- The core of a driven wheel on a rail-bound hoist. It passes torque from the axle to a soft tyre.
- Axle: 25 mm diameter, with a key seat 8 mm wide and 45 mm long under the wheel's middle. Rings of 35 mm diameter clamp the hub from both sides, 50 mm apart.
- Tyre: urethane, 130 mm outside and 50 mm wide, bonded to the hub. It needs about 10 mm of thickness.
- Load: 2.2 kN on the wheel, and up to 100 N m if the other driven wheel loses its grip.
- Speed: about 56 rpm, with frequent starts and stops on wet rails.
- 80 a year.

The tyre's thickness sets the outside at 130 − 20 = 110 mm, and the clamping rings set the width at 50 mm. The rest is a plain cylinder. I turn it from C45 bar, because at 80 a year a casting pattern would save little and the bore must run true to the rim.

The 25 mm bore has a broached keyway, 8 mm wide and 3.3 mm deep. At 100 N m the key pushes with 100 / 0.0125 = 8 kN. Its straight length is 37 mm and it bears on about 3 mm of the hub's height, so the pressure is 72 MPa, comfortable for C45.

The whole rim is bonding surface. The same torque shears the bond by only about 0.1 MPa, so the rim needs no grooves. Small 0.5 mm chamfers on rim and bore help assembly. Zinc plating protects the side faces, which stay in the wet.

CAD program (build123d, mm):

```python
"""Drive hub."""

from build123d import *

KEYS = {19: (6, 6, 3.5, 2.8), 20: (6, 6, 3.5, 2.8), 22: (6, 6, 3.5, 2.8), 25: (8, 7, 4, 3.3),
        35: (10, 8, 5, 3.3)}  # DIN 6885: wide, high, in shaft, in hub
LEAD_IN = 0.5
WHEEL_W = 50
HUB_D = 110
AXLE_D = 25


def ring(outside, bore):
    with BuildSketch() as section:
        Circle(outside / 2)
        Circle(bore / 2, mode=Mode.SUBTRACT)
    return section.sketch


def keyed_bore(d):
    """A hub's bore with its DIN 6885 keyway, which points along the sketch's x."""
    wide, _, _, deep = KEYS[d]
    with BuildSketch() as section:
        Circle(d / 2)
        Rectangle(d / 2 + deep, wide, align=(Align.MIN, Align.CENTER))
    return section.sketch


def bush(outside, bore, length, edge=0):
    with BuildPart() as piece:
        extrude(ring(outside, bore), length)
        if edge:
            chamfer(piece.edges().filter_by(GeomType.CIRCLE), edge)
    return piece.part


with BuildPart() as hub:
    add(bush(HUB_D, AXLE_D, WHEEL_W, LEAD_IN))
    extrude(keyed_bore(AXLE_D), WHEEL_W, mode=Mode.SUBTRACT)

result = hub.part
```
